In the open, air-cooled motors of a spraying drone, this part carries the windings and the shaft's bearings and stands on a flat lid, 12,000 a year, in spray and dust. Heights from the lid: the stator, 60 mm bore and 96 mm outside, sits from 10.5 to 30.5 mm with coils hanging to 8.7 mm; two 12 x 24 x 6 mm bearings start at 5 and 23.5 mm, with a wave spring 0.7 mm high under the upper one; the spinning magnet ring, 104 mm outside, begins at 8.5 mm and leaves an air gap of only 0.5 mm to the stator. Four M4 screws come up 6 mm through the lid at x and y = ±25 mm, a three-pole connector 12 mm across enters at x = -38.5 mm, and the rotor pulls up with 214 N and twists with 9 N m.

The 0.5 mm air gap decides how this part is made. It is die-cast in A380, which also leads heat away from the windings. The stator's seat and the upper bearing's bore are then turned in one chucking, so they share an axis, and the part is held on the first of them to bore for the lower bearing.

A central hub holds both bearings, with a lip 11.8 mm thick between them. The lower bearing is pressed and bonded under the lip, so the rotor's upward pull runs straight into metal. The upper bore is 24.01 mm, so that bearing can slide on the wave spring, which preloads both.

A ring of 59.94 mm centres the stator, and four ribs tie it to the hub. The floor is 1.8 mm thick. Four bosses rise to 7.5 mm, which gives the screws 6 mm of thread and stays 1.2 mm under the coils. The rim widens to 103 mm below the magnet ring, and 30 vents in it let cooling air through.

The part in FreeCAD (millimetres):

```python
"""Stator carrier. It stands on the lid at z = 41, so every z here is 41 more than the height from the lid."""

import math
import FreeCAD as App
import Part
from FreeCAD import Vector

CORE_DRAFT = 3
PHASE_X = -38.5
PHASE_PLUG_D = 14
MOTOR_SCREWS = [(x, y) for x in (-25, 25) for y in (-25, 25)]
MOTOR_D, MOTOR_BASE, CARRIER_D, CARRIER_RIM, CARRIER_VENTS = 104, 41, 90, 48.5, 30
STATOR_BORE = 60
STATOR_LOW = 51.5
STATOR_H = 20
BEARING_D = 24
BEARING_W = 6
BEARINGS_Z = (46, 64.5)
HUB_TOP = 72
PRELOAD_GAP = 0.7
FACE_STOCK = 0.4


def tan(angle):
    return math.tan(math.radians(angle))


def drafted(x0, x1, width, z0, z1, draft):
    """A block that has its full outline at z0 and narrows toward z1; a negative draft widens it."""
    y = width / 2
    (low, a), (high, b) = sorted([(z0, 0), (z1, abs(z1 - z0) * tan(draft))])
    block = Part.makeWedge(x0 + a, low, -y + a, -y + b, x0 + b,
                           x1 - a, high, y - a, y - b, x1 - b)
    return block.rotated(Vector(0, 0, 0), Vector(1, 0, 0), 90)


def turned(profile):
    """Revolves a half section of (radius, z) about z."""
    points = [Vector(r, 0, z) for r, z in profile]
    face = Part.Face(Part.makePolygon(points + points[:1]))
    return face.revolve(Vector(0, 0, 0), Vector(0, 0, 1), 360)


def around(solid, count, start=0):
    return [solid.rotated(Vector(0, 0, 0), Vector(0, 0, 1), start + 360 * k / count) for k in range(count)]


CARRIER_FLOOR, CARRIER_BOSS, STATOR_SEAT_D, STATOR_TOP = MOTOR_BASE + 1.8, 48.5, STATOR_BORE - 0.06, STATOR_LOW + STATOR_H
BEARING_LIP_D = 21
BEARING_SEATS_D = (BEARING_D - 0.01, BEARING_D + 0.01)
LIP_LOW, LIP_TOP = BEARINGS_Z[0] + BEARING_W, BEARINGS_Z[1] - PRELOAD_GAP


def carrier_vents():
    vent = drafted(CARRIER_D / 2 - 1, MOTOR_D / 2 + 0.5, 4.8, CARRIER_FLOOR + 1.3, CARRIER_RIM + 1, -6)
    return around(vent, CARRIER_VENTS, 180 / CARRIER_VENTS)


def carrier_casting():
    r, rim, ring = CARRIER_D / 2, MOTOR_D / 2 - 0.5, STATOR_BORE / 2
    body = turned([(11.7, MOTOR_BASE), (r, MOTOR_BASE), (rim, CARRIER_RIM - 1.5), (rim, CARRIER_RIM), (rim - 2, CARRIER_RIM), (r - 1, CARRIER_FLOOR),
                   (ring + 2, CARRIER_FLOOR), (ring + 1.5, STATOR_LOW + 0.4), (ring + 0.8, STATOR_LOW + 0.4), (ring + 0.35, STATOR_TOP), (ring - 1.6, STATOR_TOP), (ring - 2.5, CARRIER_FLOOR),
                   (15.2, CARRIER_FLOOR), (14.2, HUB_TOP), (11.7, HUB_TOP), (11.3, LIP_TOP + FACE_STOCK), (10.25, LIP_TOP + FACE_STOCK),
                   (9.9, (LIP_LOW + LIP_TOP) / 2), (10.25, LIP_LOW - FACE_STOCK), (11.2, LIP_LOW - FACE_STOCK)])
    ribs = around(drafted(13.5, ring - 1, 1.4, 62, CARRIER_FLOOR - 1, -2.2), 4)
    boss_h = CARRIER_BOSS - (CARRIER_FLOOR - 1)
    bosses = [Part.makeCone(4 + boss_h * tan(CORE_DRAFT), 4, boss_h, Vector(x, y, CARRIER_FLOOR - 1)) for x, y in MOTOR_SCREWS]
    return body.fuse(ribs + bosses).removeSplitter().cut(carrier_vents())


# threads stand at their major diameter
CARRIER_HOLES = [Part.makeCylinder(4 / 2, CARRIER_BOSS - MOTOR_BASE + 2, Vector(x, y, MOTOR_BASE - 0.5)) for x, y in MOTOR_SCREWS]
CARRIER_HOLES.append(Part.makeCylinder((PHASE_PLUG_D - 2) / 2, 3.5, Vector(PHASE_X, 0, MOTOR_BASE - 0.5)))
CARRIER_BORE = [(0, MOTOR_BASE), (BEARING_D / 2 + 0.4, MOTOR_BASE), (BEARING_SEATS_D[0] / 2, MOTOR_BASE + 0.4), (BEARING_SEATS_D[0] / 2, LIP_LOW),
                (BEARING_LIP_D / 2, LIP_LOW), (BEARING_LIP_D / 2, LIP_TOP + 1), (0, LIP_TOP + 1)]
CARRIER_TOP_BORE = [(0, HUB_TOP), (BEARING_D / 2 + 0.4, HUB_TOP), (BEARING_SEATS_D[1] / 2, HUB_TOP - 0.4), (BEARING_SEATS_D[1] / 2, LIP_TOP), (0, LIP_TOP)]
CARRIER_SEAT = [(STATOR_SEAT_D / 2 - 0.5, STATOR_TOP), (STATOR_SEAT_D / 2, STATOR_TOP - 0.5), (STATOR_SEAT_D / 2, STATOR_LOW),
                (STATOR_BORE / 2 + 2.5, STATOR_LOW), (STATOR_BORE / 2 + 2.5, STATOR_TOP)]

carrier = carrier_casting()
for section in (CARRIER_BORE, CARRIER_TOP_BORE, CARRIER_SEAT):
    carrier = carrier.cut(turned(section))
carrier = carrier.cut(CARRIER_HOLES)

result = carrier.removeSplitter()
Part.show(result)
```
